Each of our 800 mm wide cubicle frames has a cross member at front and rear, both at the floor and under the roof. I'd like one part for all four places, so 2,400 a year.

Take x from the cubicle's side, y from the frame's outer face and z from the member's outer face, which lies on the floor channel or under the roof. Posts, 40 wide and 50 deep, are welded to its inner face at z 40, in both corners. At the bottom a floor sheet also lies there, from y 20 inward.

M12 bolts pass the outer face at x 50 and 750, y 40: floor anchors below, roof or eye bolts above. The upper ones screw into steel blocks, 57.15 long and 25.4 deep, tapped M12; each fills the channel over a post and is welded to both its flanges, so that the eye bolt doesn't hang on the outer flange alone. The anchors are turned from inside the cubicle with an 18 mm socket, 26 mm in outside diameter. For it the floor sheet is cut out round each anchor, and the foot of each post is notched from x 28 inward, from y 25 to 50 and up to z 130. A front trim is held by M6 studs at x 100 and 700, z 20.

The whole line-up weighs up to 1,200 kg and has twelve such corners. Indoor, dry.

One channel does all four jobs because it can be turned over and end for end: its holes are symmetrical about the middle. It is cut by laser and folded from 2.28 mm mild steel, then welded into the frame and coated with it.

The web is 40 mm high, and the flanges point into the cubicle. The inner flange is 50 mm deep, like the posts that are welded to it. The outer one is 60 mm: with the bolt's axis at 40 and a 14 mm hole, 13 mm of steel remain beyond the hole, where a 50 mm flange would leave 3.

The 14 mm holes give an M12 bolt 2 mm of play on the floor channels. Above each, the inner flange is cut open 32 mm wide, from 24 mm behind the face to its edge, so that the socket, 26 mm in outside diameter, passes. Two 7 mm holes in the web take the trim's studs.

CAD program (build123d, mm):

```python
"""Sill. Cross member under and over the posts, with the anchor or lifting holes.
Here x runs from the member's middle, 400 from the cubicle's side; y and z are the brief's."""

import math
from build123d import *

WIDTH = 800
DEPTH = 580
MIDDLE = WIDTH / 2
FRAME_T = 2.28
POST_D = 50
SILL_H = 40
SILL_D = 60
ANCHORS = [(x, y) for x in (50, WIDTH - 50) for y in (40, DEPTH - 40)]  # 700 x 500
ANCHOR_ROOM = 32
HEADER_STUD_XS = (100, WIDTH - 100)
ADD, CUT = Mode.ADD, Mode.SUBTRACT
WAYS = {"X": (1, 0, 0), "Y": (0, 1, 0), "Z": (0, 0, 1)}


def plane(axis, at):
    return {"X": Plane.YZ.offset(at), "Y": Plane.XZ.offset(-at), "Z": Plane.XY.offset(at)}[axis]


def prism(sketch, axis, start, end, mode=ADD, draft=0):
    """Extrudes a sketch along an axis; with draft it narrows toward the end."""
    way = Vector(WAYS[axis]) * math.copysign(1, end - start)
    faces = [face if face.normal_at().dot(way) > 0 else -face for face in (plane(axis, start) * sketch).faces()]
    extrude(faces, amount=abs(end - start), dir=way, taper=draft, mode=mode)


def pattern(sketch, points):
    return Sketch([Pos(*point) * sketch.face() for point in points])


def circles(d, points=((0, 0),)):
    with BuildSketch() as sketch:
        Circle(d / 2)
    return pattern(sketch, points)


def rectangles(w, h, points=((0, 0),), r=0):
    with BuildSketch() as sketch:
        RectangleRounded(w, h, r) if r else Rectangle(w, h)
    return pattern(sketch, points)


def folded(points, t, radius=None):
    """The section of a folded sheet: one face follows the points, the metal lies to their left; the inside radius is one thickness unless given."""
    radius, corners = radius or t, [Vector(*p) for p in points]
    ways = [(b - a).normalized() for a, b in zip(corners, corners[1:])]
    lefts = [Vector(-way.Y, way.X) for way in ways]
    with BuildSketch() as sketch:
        with BuildLine():
            for side in (0, t):
                last = corners[0] + lefts[0] * side
                for corner, before, after, left, next_left in zip(corners[1:], ways, ways[1:], lefts, lefts[1:]):
                    turn = math.atan2(before.cross(after).Z, before.dot(after))
                    reach = radius + t if turn > 0 else -radius
                    centre = corner - before * (reach * math.tan(turn / 2)) + left * reach
                    arc = [centre - n * (reach - side) for n in (left, (left + next_left).normalized(), next_left)]
                    if (arc[0] - last).length > 1e-6:
                        Line(last, arc[0])
                    ThreePointArc(*arc)
                    last = arc[2]
                Line(last, corners[-1] + lefts[-1] * side)
            for k in (0, -1):
                Line(corners[k], corners[k] + lefts[k] * t)
        make_face()
    return sketch.sketch


def about(size, middle=0):
    return middle - size / 2, middle + size / 2


def holes(d, points, axis, start, end):
    prism(circles(d, points), axis, start, end, CUT)


anchors = [(x - MIDDLE, y) for x, y in ANCHORS if y < SILL_D]
with BuildPart() as sill:
    prism(folded([(POST_D, SILL_H), (0, SILL_H), (0, 0), (SILL_D, 0)], FRAME_T), "X", *about(WIDTH))
    holes(14, anchors, "Z", 0, FRAME_T)
    prism(rectangles(ANCHOR_ROOM, ANCHOR_ROOM + 20, [(x, y + 10) for x, y in anchors], r=6), "Z", SILL_H - FRAME_T, SILL_H, CUT)  # way in for the anchor screw
    holes(7, [(x - MIDDLE, SILL_H / 2) for x in HEADER_STUD_XS], "Y", 0, FRAME_T)

result = sill.part
```
